- Small collar that pupils push onto 2 mm steel shafts to keep a toy robot's legs in place. Some also act as the slide on which a leg moves.
- Shafts: 2.0 mm, within 0.035 mm, with 0.3 mm end chamfers. The collar must stay where it is pushed, and come off again for repair.
- Slide: runs in a leg's slot 5.8 mm wide, against a ledge with a 2.6 mm gap for the shaft; 20 mm of travel, up to 1.5 cycles a second.
- Room along the shaft, from the leg's face to the shaft's end: 4.4 mm, including 0.3 mm of play.
- Loads: about 1 N along the shaft in walking, 10 N when a child squeezes the legs, about 6 N sideways in the slot.
- Indoors, no lubricant.
- Ten per robot, 500,000 a year.

One piece has to grip steel and slide on plastic, so I mould it in soft LDPE, which stretches over the shaft and runs dry.

The 1.9 mm bore is 0.1 mm under the shaft. By estimate it then holds 35 N when new and 15 N after creep, against the 10 N of a squeeze. At the loosest limits of bore and shaft the grip falls below that, so a hard squeeze may shift an old sleeve; the 1 N of walking does not.

Outside it is 5.4 mm across. That leaves 0.2 mm on each side in the slot and covers the ledge by 1.4 mm on each side of its gap. A length of 3.8 mm fits the 4.4 mm of shaft with the play. The outer edges are rounded by 0.4 mm, and both mouths of the bore have 0.25 mm chamfers, so it can go on either way round.

The model, in build123d:

```python
"""Sleeve."""

from build123d import *

SHAFT_D = 2
LEAD_IN = 0.25  # chamfer at the mouth of a bore
SLEEVE_D, SLEEVE_L, SLEEVE_BORE = 5.4, 3.8, 1.9  # soft polyethylene: it slides well, and holds 35 N on a shaft when new, 15 N for good

with BuildPart() as sleeve:
    Cylinder(SLEEVE_D / 2, SLEEVE_L)
    fillet(sleeve.edges().filter_by(GeomType.CIRCLE), 0.4)
    Hole(SLEEVE_BORE / 2)
    chamfer(sleeve.edges().filter_by(GeomType.CIRCLE).filter_by(lambda e: e.radius < SHAFT_D / 2), LEAD_IN)

result = sleeve.part
```
